The deck closes the hull of a tracked sprayer and carries fan, engine, pump and tank; 200 a year, outdoors in spray. Origin: hull centre, x forward, mm. The hull is 1430 long; its flanges reach y ±345 and take M6 bolts at x -663, -457, -251, -45, 161, 408, 663, y ±325. A tank sump, 297 × 300, drops through at x 123.5. Lifting loops, 66 × 8, rise at x ±560, y ±325.
M8 bolts (x; y): (-574; ±70, ±200) (-558, -501, -99.5; ±284) (-420, -260; -154, -74) (-496; 129, 219) (-177, -149; -138) (-118; ±200) (-627; -154, 86) (-683; -86, 154) (558; ±230) (622; ±270) (-421, -194; 15, 165). Their nuts are welded on under the deck, save for the last four: those bolts come from below, into nuts on the engine's bed.
Grommets for 40 mm holes: (650; 0, ±140) (-650; 0) (-530; 60) (-220; -200, -66).
A cross tube bolted to the hull supports it at x 305; two more, welded on below at x -60 and -310, stiffen it. The full tank adds 2000 N.

Everything above the hull lands on this piece, so it is mostly a hole pattern. I make it one flat sheet, 1430 × 690 × 3 mm, laser-cut from S235 and powder coated. The cross tubes give the stiffness, so the sheet needs no bends, and one cut places every unit relative to the others.

The sump's opening is 305 × 308 mm, 4 mm clear all round. It leaves 191 mm of sheet on each side, and two of the cross tubes run close along its front and rear edges, where the tank's floor bears.

Each lifting loop gets a slot of 80 × 18 mm. That leaves 7 mm at the ends and 5 mm at the sides, so the deck drops over all four loops at once. Outside the slot 11 mm of sheet remains. M8 holes are 9 mm and M6 holes 6.6 mm. Where the nut is welded on below, it fixes the bolt, so the scatter of bent and welded feet is left to the feet's own 9 mm holes and slots, which give at least 0.5 mm each way.

The part in FreeCAD (millimetres):

```python
"""Deck. x and y run from the hull's centre, z from the ground: the sheet lies at 372 to 375."""

import FreeCAD as App
import Part
from FreeCAD import Vector

SIDES = (-1, 1)  # right, left
HULL_X = 715  # half length
SIDE_T = 4
PANEL_T = 3  # floor, ends, deck and most brackets
DECK_Z = 375
DECK_Y = 345
HULL_TOP = DECK_Z - PANEL_T
DECK_BOLT_X = (-663, -457, -251, -45, 161, 408, 663)
DECK_BOLT_Y = 325
LOOP_X = 560
LOOP_SLOT = (80, 18)  # the deck drops over the loops
GROMMET = (40, 32, 47)
BACK_X = -598  # rear face of the back plate
ENGINE = (-420, 90, 582)  # centre of the output face
GENERATOR_PLAY = (-32, 14)
BED_X = (-400, -215)
PUMP = (-340, -114, 525)  # middle of the crankshaft
RAIL_BOLT = 80
GENERATOR = (-470, 183, 455)  # centre of its flange
REAR_HOOP_X = (-580, -479)
FRONT_HOOP_X = (-115, -84)
HOOP_BOLT_Y = 284
TANK_X = (-58, 505)
TANK_EDGE = 16
SUMP_X = (-25, 272)
SUMP_Y = 150
BOSS_L = 30
REAR_BOSSES = [(y, 410) for y in (-200, 200)]
STRAINER = (-163, -200)
STRAINER_IN = (-220, -200, 515)
STRAINER_PAD = 38
STRAINER_T = 5
VALVES = [(-655, y) for y in (-120, 120)]
VALVE_EARS = ((28, -34), (-28, 34))
CABINET_X = (535, 713)
CABINET_Y = 295
CABINET_FOOT = (622, 406)
GROMMETS = [(650, -140), (650, 0), (650, 140), (-530, 60), (-650, 0), STRAINER_IN[:2], (-220, -66)]
CLEAR = {3: 3.4, 4: 4.5, 5: 5.5, 6: 6.6, 8: 9, 10: 11, 16: 17}


def square(a, b=None):
    return [(x * a / 2, y * (b or a) / 2) for x in SIDES for y in SIDES]


def rounded_box(length, width, height, radius, centre):
    """Box with rounded upright edges, centre is the middle of its underside."""
    box = Part.makeBox(length, width, height, centre - Vector(length / 2, width / 2, 0))
    upright = [e for e in box.Edges if e.BoundBox.ZLength > height / 2]
    return box.makeFillet(radius, upright)


def slot(length, width, height, centre):
    """Slot along x, length is overall, centre is the middle of its underside."""
    r = width / 2
    a = length / 2 - r
    wire = Part.Wire([
        Part.LineSegment(Vector(-a, -r, 0), Vector(a, -r, 0)).toShape(),
        Part.Arc(Vector(a, -r, 0), Vector(a + r, 0, 0), Vector(a, r, 0)).toShape(),
        Part.LineSegment(Vector(a, r, 0), Vector(-a, r, 0)).toShape(),
        Part.Arc(Vector(-a, r, 0), Vector(-a - r, 0, 0), Vector(-a, -r, 0)).toShape(),
    ])
    return Part.Face(wire).extrude(Vector(0, 0, height)).translated(centre)


deck_bolts = [(x, s * DECK_BOLT_Y) for s in SIDES for x in DECK_BOLT_X]
loop_places = [(e * LOOP_X, s * DECK_BOLT_Y) for e in SIDES for s in SIDES]
bed_bolts = [(x, ENGINE[1] + y) for x in (BED_X[0] - 21, BED_X[1] + 21) for y in (-75, 75)]
feet = {  # what is bolted to the deck's weld nuts: thickness of the foot, holes
    "Back plate": (PANEL_T, [(BACK_X + 24, y) for y in (-200, -70, 70, 200)]),
    "Hoop": (PANEL_T, [(x, s * HOOP_BOLT_Y) for s in SIDES for x in (REAR_HOOP_X[0] + 22, REAR_HOOP_X[1] - 22)]),
    "Post": (SIDE_T, [(sum(FRONT_HOOP_X) / 2, s * HOOP_BOLT_Y) for s in SIDES]),
    "Rail": (PANEL_T, [(PUMP[0] + x, PUMP[1] + y) for x, y in square(2 * RAIL_BOLT, 80)]),
    "Generator foot": (SIDE_T, [(GENERATOR[0] - 26, GENERATOR[1] + sum(GENERATOR_PLAY) / 2 + y) for y in (-45, 45)]),
    "Strainer foot": (STRAINER_T, [(STRAINER[0] + x, STRAINER[1] + STRAINER_PAD + 24) for x in (-14, 14)]),
    "Tank foot": (SIDE_T, [(TANK_X[0] - BOSS_L - 30, y) for y, _ in REAR_BOSSES]),
    "Valve": (PANEL_T, [(x + u, y + v) for x, y in VALVES for u, v in VALVE_EARS]),
    "Cabinet": (PANEL_T, [(CABINET_X[0] + 23, y) for y in (-230, 230)] + [(CABINET_FOOT[0], s * (CABINET_Y - 25)) for s in SIDES]),
}
weld_nuts = [p for _, points in feet.values() for p in points]

deck = rounded_box(2 * HULL_X, 2 * DECK_Y, PANEL_T, 3, Vector(0, 0, HULL_TOP))

# the cutters stand 1 mm proud of the sheet on both faces
cut_z = HULL_TOP - 1
cut_h = PANEL_T + 2
cutters = [
    rounded_box(SUMP_X[1] - SUMP_X[0] + 8, 2 * SUMP_Y + 8, cut_h, TANK_EDGE, Vector(sum(SUMP_X) / 2, 0, cut_z))  # the tank's sump hangs through
]
for x, y in loop_places:
    cutters.append(slot(*LOOP_SLOT, cut_h, Vector(x, y, cut_z)))
for d, points in ((CLEAR[6], deck_bolts), (CLEAR[8], weld_nuts + bed_bolts), (GROMMET[0], GROMMETS)):
    for x, y in points:
        cutters.append(Part.makeCylinder(d / 2, cut_h, Vector(x, y, cut_z)))

result = deck.cut(cutters)
Part.show(result)
```
